This cover encloses the electrics on one side of a vehicle. It must keep dust out and come off without unplugging anything. Datum: x right from the vehicle's middle as one faces it, y outward, z from the ground.

- Opening: x ±505; top strip's underside at z 264, its edge at y 455; floor top at z 40, floor edge at y 584.3, 6 mm thick.
- Foam tape, 5 mm thick, lines the opening and seals when squeezed to 3 to 4 mm.
- Sill: face at y 588, M5 threads at z 45, x ±150 and ±450.
- Clips under the strip carry the cover's top edge up to 15 mm behind y 455.
- Controls stand on their own panel behind the cover, from x 244 to 456 and z 74 to 242. M4 nuts at x 231 and 485, z 88 and 226. A 2 mm rubber gasket on the panel's rim, from x 222 to 494 and z 59 to 255, seals against the cover's back.
- Door: 200 × 180 mm, centred at x 83, z 155, closing on 10 mm wide tape.
- 30 a year.

Nothing electrical may hang on the cover, so it gets a window for the controls instead of holes for each of them. The window is 236 × 174 mm and frames the whole control field.

At 30 a year I make it from one 2 mm DC01 sheet: laser-cut, folded three times for the top and both ends, welded at the corners and powder-coated.

The tape sets the outside sizes. A gap of 3.7 mm all round gives a width of 1,002.6 mm and a top at z 260.3. The end flanges stop at z 43.7, and the face laps down over the floor's edge to z 34 with the same gap behind it.

Top and ends run back to y 440, 15 mm in under the strip, where the clips hold them. Four M5 screws hold the lower edge, and four M4 the face against the control panel's gasket, which keeps dust out round the window. The door opening is 176 × 156 mm, so the door laps it by 12 mm and its tape has a full seat.

The model, in build123d:

```python
"""Cabinet hood. Here y points up (the brief's z) and z outward; z = 0 is the face's outside, at the brief's y 590."""

from build123d import *

TOP_Z = 270
FLOOR_Z, FLOOR_T = 40, 6
BEAM_Y, STRIP_T = 455, 6
UNDER_Z = TOP_Z - STRIP_T
SIDE_Y = 590
CABINET_X = 505
SHEET_T, BEND_R, CORNER_GAP = 2, 2, 0.3
HOOD_GAP = 3.7
HOOD_X, HOOD_TOP_Z, HOOD_LAP = CABINET_X - HOOD_GAP, UNDER_Z - HOOD_GAP, 15  # the hood's top runs in under the top strip
SILL_T = 10
HOOD_SCREWS = [(x, FLOOR_Z + SILL_T / 2) for x in (-450, -150, 150, 450)]
DOOR_X, DOOR_Z, DOOR_W, DOOR_H, DOOR_LAP = 83, 155, 200, 180, 12
PANEL = (358, 236)
PANEL_Z = 157
PANEL_H = 174
PANEL_RIM = 18
CLEARANCE = {3: 3.4, 4: 4.5, 5: 5.5, 6: 6.6, 8: 9, 12: 13.5, 16: 17.5}
SIDES = ENDS = (-1, 1)
HANGING = (Align.CENTER, Align.CENTER, Align.MAX)


def corners(length, width, x=0, y=0):
    return [(x + i * length / 2, y + j * width / 2) for i in ENDS for j in SIDES]


def folded(points, t):
    """The edge of a sheet t thick, folded square at an inside radius t; points lie on its middle line."""
    with BuildSketch() as edge:
        with BuildLine():
            FilletPolyline(*points, radius=1.5 * t)
        trace(line_width=t)
    return edge.sketch


HOOD_DEPTH = SIDE_Y - BEAM_Y + HOOD_LAP
HOOD_FLAT_X = HOOD_X - BEND_R - SHEET_T  # where the face's bends begin
HOOD_END_Z, HOOD_FACE_Z = FLOOR_Z + HOOD_GAP, FLOOR_Z - FLOOR_T  # lower edges: the face laps over the floor's edge


def panel_screws(x, width):
    return corners(width + PANEL_RIM, PANEL_H - 2 * PANEL_RIM, x, PANEL_Z)


def hood_openings(door_x, window):
    with BuildSketch() as openings:
        with Locations((door_x, DOOR_Z)):
            RectangleRounded(DOOR_W - 2 * DOOR_LAP, DOOR_H - 2 * DOOR_LAP, 4)
        with Locations((window[0], PANEL_Z)):
            RectangleRounded(window[1], PANEL_H, 8)
        for places, d in ((panel_screws(*window), CLEARANCE[4] + 0.5), (HOOD_SCREWS, CLEARANCE[5] + 0.5)):
            with Locations(*places):
                Circle(d / 2)
    return openings.sketch


door_x = DOOR_X
window = PANEL

mid, bend, openings = SHEET_T / 2, BEND_R + SHEET_T, hood_openings(door_x, window)
ends = Plane.XZ.offset(-HOOD_END_Z) * folded([(mid - HOOD_X, -HOOD_DEPTH), (mid - HOOD_X, -mid), (HOOD_X - mid, -mid),
                                              (HOOD_X - mid, -HOOD_DEPTH)], SHEET_T)
top = Plane.YZ * folded([(HOOD_FACE_Z, -mid), (HOOD_TOP_Z - mid, -mid), (HOOD_TOP_Z - mid, -HOOD_DEPTH)], SHEET_T)
with BuildPart() as sheet:
    extrude(ends, HOOD_TOP_Z - bend - HOOD_END_Z, dir=(0, 1, 0))
    extrude(top, HOOD_FLAT_X, both=True)
    with Locations((0, HOOD_TOP_Z - mid, -bend)):
        Box(2 * (HOOD_X - SHEET_T - CORNER_GAP), SHEET_T, HOOD_DEPTH - bend, align=HANGING)
    with Locations(*[(end * (HOOD_X - mid), HOOD_END_Z, -bend) for end in ENDS]):
        Box(SHEET_T, HOOD_TOP_Z - SHEET_T - CORNER_GAP - HOOD_END_Z, HOOD_DEPTH - bend, align=(Align.CENTER, Align.MIN, Align.MAX))
    extrude(openings, SHEET_T, both=True, mode=Mode.SUBTRACT)

result = sheet.part
```
